Needed: a bracket that holds a micrometer head beside a small shelf, where it turns a table on top of the shelf. 60 a year.

Coordinates start at the table's pivot axis and the shelf's underside: x right, y to the rear, z up.

- Shelf: side face at x = −30, with M3 threads at y = 10.5 and 18.5, z = 5.5.
- Micrometer: plain stem, 6 mm diameter and 10 mm long. Its shoulder is at (−47.8, −3.0, 5.5), and the thimble points to the rear, 27° outward.
- The stem must be gripped without a dent and be adjustable along its axis.
- The table swings over the bracket from z = 12.4 upward, but reaches no farther out than x = −32.
- A lever swings in front of the stem and comes within 2.5 mm of the stem's inner end. Nearer the shelf it comes within 1.3 mm of the plane in which the stem ends.
- Thrust along the micrometer: 10 N. Any yielding turns the optics.

The bracket reaches from the shelf's side to a stem almost 18 mm away and must not give. It is milled in one piece from aluminium 6061-T6. The arm is 10 mm deep along the thrust, the full length of the stem, and 11 mm high, which leaves 1.4 mm under the swinging table. At its root, 10 N × 18 mm over 183 mm³ is 1 MPa.

The arm stands square to the micrometer, and its front face ends with the stem, so it takes none of the lever's room. A 4 mm foot lies along the shelf and takes both M3 screws from outside, behind the arm.

The foot bends more than the arm, because the thrust pulls the arm's root off the shelf. At the edge of the nearer screw's head, 10 N × 19 mm over 29 mm³ is 6.5 MPa, far below the 240 MPa at which the alloy yields. Over the 6.5 mm between arm and screw the foot gives about 6 µm at the stem, which turns the table by 0.13 mrad. The micrometer sets this out while the thrust is steady; each newton of change turns the table by 0.013 mrad.

The stem sits in a reamed 6 mm bore. A 0.8 mm slit runs from it to the arm's outer end, and an M2.5 screw 5.5 mm from the bore's axis closes it. This grips the stem all round, leaves no dent, and lets it slide for setting. From the place given it slides only to the rear, since its shoulder there rests on the arm. The screw's head rises to z = 13.5, but at x = −50.5 it is well outside the table.

The part in CadQuery (millimetres):

```python
"""Micrometer holder left."""

from math import cos, radians, sin, tan
import cadquery as cq

CLEAR = {2: 2.4, 2.5: 2.9, 3: 3.4, 4: 4.5, 6: 6.6}
LEAD_IN = 0.3
CORNER = 2.2  # inside corners of pockets
SLIDE = 60
HALF = SLIDE / 2
EAR_X = 35
EAR_H = 10
PITCH_ARM = 27
STEM_D = 6
PINCH_AT, SLIT_W = 5.5, 0.8  # split clamp round the stem
SHELF_W = 46
YAW_ANGLE = 27
YAW_ARM = 44
YAW_LINE_Z = 5.5
GRIP_AT, GRIP_H, GRIP_FOOT_T, GRIP_SCREW_Y = 19, 11, 4, (10.5, 18.5)


def turned(x, y, angle):
    a = radians(angle)
    return x * cos(a) - y * sin(a), x * sin(a) + y * cos(a)


def yaw_line(x, t):
    """The point at x on a line that stands square to the yaw micrometer, t along it."""
    return x, t / cos(radians(YAW_ANGLE)) - x * tan(radians(YAW_ANGLE))


def yaw_point(arm, t):
    return turned(arm, t, -YAW_ANGLE)


YAW_WAY = (*yaw_point(0, 1), 0)
GRIP_END = YAW_ARM + EAR_X - PITCH_ARM


def make_micrometer_holder_right():
    foot, near = HALF + GRIP_FOOT_T, GRIP_AT - EAR_H
    inside = yaw_line(foot, GRIP_AT)
    part = (
        cq.Workplane("XY")
        .polyline([yaw_line(HALF, near), yaw_point(GRIP_END, near), yaw_point(GRIP_END, GRIP_AT), inside,
                   (foot, SHELF_W / 2 - 1), (HALF, SHELF_W / 2 - 1)])
        .close()
        .extrude(GRIP_H)
        .edges("|Z")
        .edges(cq.selectors.NearestToPointSelector((*inside, GRIP_H / 2)))
        .fillet(CORNER)
    )

    stem = cq.Plane(
        origin=(*yaw_point(YAW_ARM, GRIP_AT), YAW_LINE_Z),
        xDir=(*yaw_point(1, 0), 0),
        normal=YAW_WAY,
    )
    part = part.copyWorkplane(cq.Workplane(stem)).cskHole(STEM_D, STEM_D + 2 * LEAD_IN, 90, depth=EAR_H)

    slit = (
        cq.Workplane("XY", origin=(0, 0, YAW_LINE_Z - SLIT_W / 2))
        .polyline([yaw_point(YAW_ARM, near - 1), yaw_point(GRIP_END + 1, near - 1),
                   yaw_point(GRIP_END + 1, GRIP_AT + 1), yaw_point(YAW_ARM, GRIP_AT + 1)])
        .close()
        .extrude(SLIT_W)
    )
    part = part.cut(slit)

    pinch = (*yaw_point(YAW_ARM + PINCH_AT, GRIP_AT - EAR_H / 2), GRIP_H)
    return (
        part.copyWorkplane(cq.Workplane("XY", origin=pinch))
        .cboreHole(2.5, CLEAR[2.5], GRIP_H - YAW_LINE_Z, depth=GRIP_H)
        .copyWorkplane(cq.Workplane("YZ", origin=(foot, 0, YAW_LINE_Z)))
        .pushPoints([(y, 0) for y in GRIP_SCREW_Y])
        .hole(CLEAR[3], GRIP_FOOT_T)
    )


piece = make_micrometer_holder_right()

result = piece.mirror("YZ")
```
